The tool flange of a welding robot turns in two ball bearings, and any play in them shows at the welding wire. This part fills the space between the front bearing's inner ring and the flange's shoulder, so that tightening the flange takes the play out.

- Datum: the flange's axis and the bearing's front face.
- The journal is 65 mm in diameter; the shoulder behind the part is 70 mm.
- The inner ring's face reaches out to 73 mm. The outer ring begins at 77 mm, stands still, and must not be touched.
- The space is 0.5 mm long, but varies from 0.4 to 0.6 mm between robots. It must be filled to within 0.025 mm.
- Axial load up to 600 N; the part turns with the flange, at up to 700°/s.
- Greased, behind a shaft seal.
- One fitted per robot, 1,500 a year.

The space differs from robot to robot, so a single thickness can't fill it. I make a plain ring that the fitter selects: the middle grade is 0.5 mm, and the same outline is cut from 0.4, 0.45, 0.55 and 0.6 mm stock. Steps of 0.05 mm leave an error of up to 0.025 mm, and the stock's own tolerance, ±0.01 mm if ordered as precision strip, makes that 0.035 mm: these five grades alone would miss the need by 0.01 mm. So I add four grades between them, of 0.425, 0.475, 0.525 and 0.575 mm, in strip rolled to order with the same tolerance; the error is then 0.0125 + 0.01 = 0.0225 mm at most. Grinding each ring to measure would do the same with an extra operation on every robot.

The bore is 65.4 mm, 0.2 mm clear of the journal all round, so the ring slides on and lies flat. The outside is 72 mm: it covers the shoulder, yet stays within the inner ring's 73 mm face and 2.5 mm short of the standing outer ring.

Between bore and shoulder the load has π/4 × (70² − 65.4²) = 489 mm², so 600 N presses with 1.2 MPa. Stainless 304 shim stock carries that easily and doesn't rust in store. Its rolled thickness is the working size, so only the outline is laser-cut. Both edges are then deburred, because a burr would hold the ring off the bearing's face and count as thickness. The model shows the middle one of the nine grades; the light break that deburring leaves isn't drawn.

The model, in build123d:

```python
"""Preload shim."""

from types import SimpleNamespace as Sizes
from build123d import *

THIN_BEARING = Sizes(bore=65, outside=85, width=10)  # 6813
SHIM_T = 0.5  # the middle one of nine grades, from 0.4 to 0.6 in steps of 0.025
WRIST_SEAL = (70, 85, 8)


def half_path(corners):
    """The points of a half section through corners (diameter, z); a third size chamfers that corner."""
    points = [Vector(c[0] / 2, 0, c[1]) for c in corners]
    path = []
    for (_, _, *edge), here, before, after in zip(corners, points, points[-1:] + points, points[1:] + points[:1]):
        path += [here + (other - here).normalized() * edge[0] for other in (before, after)] if edge and edge[0] > 0 else [here]
    return path


def half_section(corners):
    """The face of a half section; a negative third size rounds that corner."""
    face = Face(Wire.make_polygon(half_path(corners)))
    for d, z, *edge in corners:
        if edge and edge[0] < 0:
            face = face.fillet_2d(-edge[0], [face.vertices().sort_by_distance((d / 2, 0, z))[0]])
    return face


def spun(corners, place=Location()):
    return Solid.revolve(half_section(corners), 360, Axis.Z).moved(place)


def sleeve(outside, low, high, bore=0, place=Location()):
    return spun([(bore, low), (outside, low), (outside, high), (bore, high)], place)


with BuildPart() as shim:  # its thickness is chosen to take the play out of the flange's bearings
    add(sleeve(WRIST_SEAL[0] + 2, 0, SHIM_T, THIN_BEARING.bore + 0.4))  # both edges are deburred after cutting; it is not drawn

result = shim.part
```
